An operator sets and stops a sprayer cart at a sloping panel that closes the top of its 350 mm wide console. The console's back wall is the datum: its rim falls forward at 24° to a front wall 124 mm ahead, M4 threads lie 100 mm either side of the centreline, 16 mm below the upper rear corner and 14 mm below the upper front corner, and two 25 mm square posts stand right behind the back wall at ±162.5 mm. The panel holds an emergency stop with a 40 mm head, a key switch, a follow button and a dosing knob that turns through 270°, all for standard 22 mm mounting, and a 52 mm hour meter; it must stand rain, disinfectant and a 200 N blow on the stop, and 100 are needed a year.

The panel is a lid: a sloping face with a flange folded down behind and in front. The four M4 screws sit in the flanges, so none breaks up the face and rain runs off over the front edge. The rear corners are notched, 3 mm clear of the posts. To clear the bend, each notch also runs 5.5 mm ahead of its post, and left open it would let rain into the console through a slot of some 4 x 27 mm. So once the panel is screwed on, 8 mm closed-cell foam cord is pressed in between post and lid, with neutral silicone over it from the rear flange round to the console's side. The lid has no flange at its sides either: there it only lies on the console's walls, which are cut up to 4 mm low at the front corners to clear the bend. So the silicone runs on along both side seams to the front flange. Whoever lifts the panel later has to cut the silicone and renew it. The flanges stand 124.8 mm apart inside: at 124 mm, just the console's depth, its paint would leave them no play. The screws draw them in.

I choose 2 mm 5052, laser-cut, bent and anodised, which has no paint to chip round the controls. A 200 N blow lands 44 mm down a face 137 mm long and gives about 6 Nm. A strip 100 mm wide, less the stop's hole, sees some 115 MPa, below the alloy's yield.

The stop sits alone on the cart's right, 86 mm from the key switch, so a hand can hit it without aiming. The 22 mm controls get 22.3 mm holes and the meter 52.4 mm. Eleven engraved ticks over 270° surround the dosing knob; unlike a label, they don't peel.

The model, in OpenSCAD:

```openscad
/*
Control panel, where it sits in the cart: x runs forward from the rear axle, y to the left, z up from the ground.

The console's back wall is at x = 651, and its upper rear corner at z = 993.
*/

$fn = 96;

SIDES = [-1, 1];  // right, left
FRAME_T = 2;
BEND_R = 2.5;
SCREW_CLEAR = 4.5;
NEST_PLAY = 0.4;  // a side, between the flanges and the painted console
BODY_Y = 212;
TUB_X1 = 626;
POST = 25;
POST_Y = 162.5;
CONSOLE_X0 = TUB_X1 + POST;
CONSOLE_X1 = 775;
CONSOLE_Y = POST_Y + POST / 2;
CONSOLE_TOP = 993;
PANEL_SLOPE = 24;
PANEL_FRONT_Z = CONSOLE_TOP - (CONSOLE_X1 - CONSOLE_X0) * tan(PANEL_SLOPE);
// the flanges' inner faces
FLANGE_X0 = CONSOLE_X0 - NEST_PLAY;
FLANGE_X1 = CONSOLE_X1 + NEST_PLAY;
PLAY_DROP = NEST_PLAY * tan(PANEL_SLOPE);  // keeps the face in the plane of the console's rim
PANEL_SCREW_Y = 100;
PANEL_SCREW_DROP = 14;
CONTROL_HOLE = 22.3;
METER_HOLE = 52.4;
DOSE = [84, 120];
CONTROLS = [  // down the panel, across; hole
    [[44, -105], CONTROL_HOLE],  // stop
    [[76, -25], CONTROL_HOLE],   // key
    [[54, 45], METER_HOLE],      // meter
    [[42, 125], CONTROL_HOLE],   // follow
    [DOSE, CONTROL_HOLE]         // dose
];
DOSE_TICKS = 11;
DOSE_SWEEP = 270;
TICK_RADII = [19, 24];

REAR_FLANGE_Z = CONSOLE_TOP - 24;
FRONT_FLANGE_Z = PANEL_FRONT_Z - 22;
REAR_SCREW_Z = CONSOLE_TOP - PANEL_SCREW_DROP - 2;
FRONT_SCREW_Z = PANEL_FRONT_Z - PANEL_SCREW_DROP;


// The space inside the bent sheet, carried on below the flanges.
module inside() {
    low = FRONT_FLANGE_Z - 20;
    offset(r = BEND_R) offset(delta = -BEND_R)
        polygon([
            [FLANGE_X0, low],
            [FLANGE_X0, CONSOLE_TOP + PLAY_DROP],
            [FLANGE_X1, PANEL_FRONT_Z - PLAY_DROP],
            [FLANGE_X1, low]
        ]);
}

// The section of the bent sheet, x across and z up.
module strip() {
    difference() {
        offset(r = FRAME_T) inside();
        inside();
        // below the ends of the flanges
        polygon([
            [FLANGE_X0 - 10, FRONT_FLANGE_Z - 40],
            [FLANGE_X1 + 10, FRONT_FLANGE_Z - 40],
            [FLANGE_X1 + 10, FRONT_FLANGE_Z],
            [FLANGE_X0 + 10, FRONT_FLANGE_Z],
            [FLANGE_X0 + 10, REAR_FLANGE_Z],
            [FLANGE_X0 - 10, REAR_FLANGE_Z]
        ]);
    }
}

module window(x0, y0, x1, y1)
    polygon([[x0, y0], [x1, y0], [x1, y1], [x0, y1]]);

// A cutter to that depth on both sides of the sketch.
module cut(depth)
    linear_extrude(height = 2 * depth, center = true) children();

// The panel's outer face: x down the slope, y across.
module on_panel()
    translate([CONSOLE_X0, 0, CONSOLE_TOP])
        rotate([0, PANEL_SLOPE, 0])
            translate([0, 0, FRAME_T]) children();

module at_x(x)
    translate([x, 0, 0]) rotate([90, 0, 90]) children();

// The engraved ticks round the dosing knob, on the panel's plane.
module dose_ticks()
    translate(DOSE)
        for (k = [0 : DOSE_TICKS - 1])
            rotate(180 - DOSE_SWEEP / 2 + k * DOSE_SWEEP / (DOSE_TICKS - 1))
                hull()
                    for (r = TICK_RADII)
                        translate([r, 0]) circle(r = 0.1, $fn = 24);


difference() {
    rotate([90, 0, 0])
        linear_extrude(height = 2 * CONSOLE_Y, center = true) strip();

    // room for the posts; foam cord and silicone close what stays open once the panel is on
    for (side = SIDES) {
        on_panel() cut(10)
            window(-30, side * (POST_Y - POST / 2 - 3), 6, side * BODY_Y);
        at_x(CONSOLE_X0) cut(3)
            window(side * (POST_Y - POST / 2 - 3), CONSOLE_TOP - 30, side * BODY_Y, CONSOLE_TOP);
    }

    // screws through the flanges
    for (side = SIDES) {
        at_x(CONSOLE_X0) cut(3)
            translate([side * PANEL_SCREW_Y, REAR_SCREW_Z]) circle(d = SCREW_CLEAR);
        at_x(CONSOLE_X1) cut(3)
            translate([side * PANEL_SCREW_Y, FRONT_SCREW_Z]) circle(d = SCREW_CLEAR);
    }

    on_panel() {
        for (control = CONTROLS)
            cut(4) translate(control[0]) circle(d = control[1]);
        cut(0.3) dose_ticks();
    }
}
```
